A router of 2,200 kg stands on six legs, and each leg needs a foot that can be levelled and anchored. Design the piece that joins leg, screw and anchor.

- The leg is a 150 × 200 mm tube, welded on, ending 30 mm above the floor. Datum: middle of its outer 200 mm face.
- An M20 levelling screw stands 38 mm out from the datum and is turned from above. Its swivel pad on the floor is 70 mm across and 8 mm high.
- Two 8 mm gussets, 64 mm long, run outward from the leg's face, 72 mm to either side of the datum.
- An M12 floor anchor must go in beside the pad.
- A side panel, screwed on, covers the leg down to 117 mm above the floor; its foot reaches 41.5 mm out from the datum.
- Load: with a 110 kg sheet on the table, and while it is being levelled, the machine may rest on three feet, one of them alone on its side, so 12 kN on one screw.
- Dusty indoor shop, 1,200 a year.

The screw sits outside the leg so that a key reaches it, which makes the plate a short cantilever: 12,000 N × 38 mm = 456 N m at the leg's face. In S235, 20 mm thick and 224 mm wide, that is 31 MPa, and still 92 MPa if only a third of the width works. Twenty millimetres also gives the M20 thread eight turns and leaves 2 mm over the swivel pad.

The plate is laser-cut, then drilled and tapped in a jig. It stands 12 mm proud of the leg on three sides, as a land for the weld, and reaches 72 mm outward, past the gussets' 64. The two outer corners have a 30 mm radius, since feet and trolleys pass there.

The 13.5 mm anchor hole lies 45 mm out and 44 mm to one side. Its edge clears the pad by 2.8 mm, so the anchor can be drilled with the machine standing level, once the side panel is off. The panel's foot hangs over the screw too, but the screw's top is 60 mm above the floor, and the 117 − 60 = 57 mm between them lets in the 40 mm short arm of an angled 10 mm key.

The part in build123d (millimetres):

```python
"""Sole. x runs outward from the bed's middle, so the datum on the leg's outer face is at x = 700, y = 0; z is up from the floor."""

from build123d import *

CLEAR = {3: 3.4, 4: 4.5, 5: 5.5, 6: 6.6, 8: 9, 10: 11, 12: 13.5}
WALL = 8
SOLE_T = 20
SOLE_X = (538, 772)
SOLE_W = 224
JACK_X = 738
SOLE_Z = (10, 10 + SOLE_T)
ANCHOR_AT = (745, 44)
CUT = Mode.SUBTRACT
ACROSS = {"x": Plane.YZ, "y": Plane.XZ, "z": Plane.XY}
ALONG = {"x": Vector(1, 0, 0), "y": Vector(0, 1, 0), "z": Vector(0, 0, 1)}
BELOW = (Align.CENTER, Align.CENTER, Align.MAX)


def on(face, level, spots):
    """Places on the face "+x", "-y"... at that level: z points out of it, and on upright faces y points up."""
    out = ALONG[face[1]] * (1 if face[0] == "+" else -1)
    right = ALONG["x"] if face[1] == "z" else ALONG["z"].cross(out)
    return [Location(Plane(ACROSS[face[1]].from_local_coords(spot) + ALONG[face[1]] * level, right, out)) for spot in spots]


def outline(points):
    """A sketch through corners (u, v) or (u, v, radius)."""
    with BuildSketch() as sketch:
        with BuildLine():
            Polyline(*[p[:2] for p in points], close=True)
        make_face()
        for p in points:
            if len(p) > 2 and p[2]:
                fillet(sketch.vertices().sort_by_distance(p[:2])[0], p[2])
    return sketch.sketch


def pad(axis, span, sketch, mode=Mode.ADD):
    extrude(Pos(ALONG[axis] * min(span)) * (ACROSS[axis] * sketch), abs(span[1] - span[0]), dir=ALONG[axis], mode=mode)


def prism(axis, span, points, mode=Mode.ADD):
    pad(axis, span, outline(points), mode)


def drill(places, diameter, depth):
    with Locations(*places):
        Cylinder(diameter / 2, depth, align=BELOW, mode=CUT)


def clear(places, size, depth):
    drill(places, CLEAR[size], depth)


def tap(places, size, depth=WALL):
    """A thread right through a wall."""
    drill(places, size, depth)


with BuildPart() as sole:
    half = SOLE_W / 2
    prism("z", SOLE_Z, [(SOLE_X[0], -half, 5), (SOLE_X[1], -half, 30), (SOLE_X[1], half, 30), (SOLE_X[0], half, 5)])
    tap(on("+z", SOLE_Z[1], [(JACK_X, 0)]), 20, SOLE_T)
    clear(on("+z", SOLE_Z[1], [ANCHOR_AT]), 12, SOLE_T)

result = sole.part
```
